- The face that magnets pull on, at the back of a cutting head that must break away when knocked and snap back.
- Datum: centre of the head's aluminium rear face, 110 x 100 mm, to which this part is fixed.
- Four magnets, 25 mm across and 200 N each at contact, face it at (±41, 36) and (±14, -36) mm, with a 0.2 mm gap. The plate that holds them is 1 mm away.
- Three 8 mm locating balls at (0, 41) and (±47, -41) mm must stand through it.
- Six M4 button heads, 7.6 mm across and 2.2 mm high, lie on the housing at ±27 mm across and -25, 0 and 25 mm up. They must not touch the magnets' side.
- The housing has M3 threads at (±50, ±18) mm.
- An inductive switch watches its middle.
- Indoors, in cutting dust; 25 a year.

Magnets need steel, and the housing is aluminium, so a plate of S235 covers its whole 110 x 100 mm back. At 3 mm it is thicker than the 2.2 mm button heads, which sink into 9 mm holes. The balls pass through holes of the same size without touching, so only the vees locate the head.

The six M3 screws are countersunk, because a raised head would strike the magnets' plate, 1 mm away. The magnets pull with at most 800 N. Even if only four screws bore it, that is 200 N a screw: 40 N/mm² on its 5 mm² stress area.

The weak point is bending. The housing's four threads are 100 mm apart, and the lower magnets pull between them, so on four screws the plate bows toward them. Taken as a strip of half its height, 50 x 3 mm, with 200 N pulling 36 mm in from each screw, it gives 0.29 mm. That is more than the 0.2 mm gap, so it would touch the lower magnets. Two more screws therefore stand beside these, at (±29, -43) mm. They cut the span to 58 mm, with each pull 15 mm in, and the bow to 0.05 mm; a strip half as wide would still bow by under 0.1 mm. The housing's designer is asked for two more M3 threads there, 9 mm deep. The gap must be checked on the first one. It is laser-cut, countersunk and zinc-plated; zinc is thin enough not to upset the gap.

The model, in build123d:

```python
"""Keeper plate. The magnets pull on it. z runs back from the slide housing."""

from math import radians, tan
from build123d import *

CLEAR = {3: 3.4, 4: 4.5, 5: 5.5, 6: 6.6, 8: 9, 10: 11, 12: 13.5, 16: 17.5}  # ISO 273, medium
DRILL_POINT = 140


def corners(x, y):
    return [(-x / 2, -y / 2), (x / 2, -y / 2), (x / 2, y / 2), (-x / 2, y / 2)]


def spread(length, count):
    return [length * (k / (count - 1) - 0.5) for k in range(count)]


SLIDE_W = 110
SLIDE_H = 100
KEEPER_T = 3
KEEPER_SCREWS = corners(100, 36) + [(-29, -43), (29, -43)]  # the last two keep the plate from bowing onto the lower magnets
BALLS = [(0, 41), (-47, -41), (47, -41)]
RAIL_YS = spread(54, 2)
RAIL_HOLES = spread(50, 3)


def seat(origin, normal, x=None):
    """A working plane whose z points out of the metal."""
    normal = Vector(normal)
    return Plane(origin, x_dir=x or ((0, 1, 0) if abs(normal.X) > 0.9 else (1, 0, 0)), z_dir=normal)


def top(z):
    return seat((0, 0, z), (0, 0, 1))


def outline(points, plane=Plane.XY):
    """A sketch through corners (x, y); a third number rounds the corner, or chamfers it if negative."""
    with BuildSketch(plane) as sketch:
        Polygon(*[p[:2] for p in points], align=None)
        for x, y, size in (p for p in points if len(p) > 2 and p[2]):
            corner = sketch.vertices().sort_by_distance((x, y))[0]
            fillet(corner, size) if size > 0 else chamfer(corner, -size)
    return sketch.sketch


def prism(points, plane, length, mode=Mode.ADD, taper=0):
    extrude(outline(points, plane), length, dir=plane.z_dir, taper=taper, mode=mode)


def holes(plane, points, *steps, lead=0, point=False, above=0):
    """Stepped holes into the plane: steps are (diameter, depth), widest first."""
    mouth = steps[0][0] / 2
    edge, level = [(0, above), (mouth + lead, above), (mouth + lead, 0)], -lead
    for diameter, depth in steps:
        edge += [(diameter / 2, level), (diameter / 2, -depth)]
        level = -depth
    edge.append((0, level - point * steps[-1][0] / 2 / tan(radians(DRILL_POINT / 2))))
    drill = Solid.revolve(Face(Wire.make_polygon([(r, 0, z) for r, z in dict.fromkeys(edge)])), 360, Axis.Z)
    with Locations(*[plane.location * Pos(x, y) for x, y in points]):
        add(drill, mode=Mode.SUBTRACT)


SLIDE_OUTLINE = [(y, z, 4) for y, z in corners(SLIDE_W, SLIDE_H)]
RAIL_SCREWS = [(y, z) for y in RAIL_YS for z in RAIL_HOLES]

with BuildPart() as plate:
    prism(SLIDE_OUTLINE, Plane.XY, KEEPER_T)
    holes(top(KEEPER_T), BALLS + RAIL_SCREWS, (9, KEEPER_T))
    holes(top(KEEPER_T), KEEPER_SCREWS, (CLEAR[3], KEEPER_T), lead=CLEAR[3] / 2)

result = plate.part
```
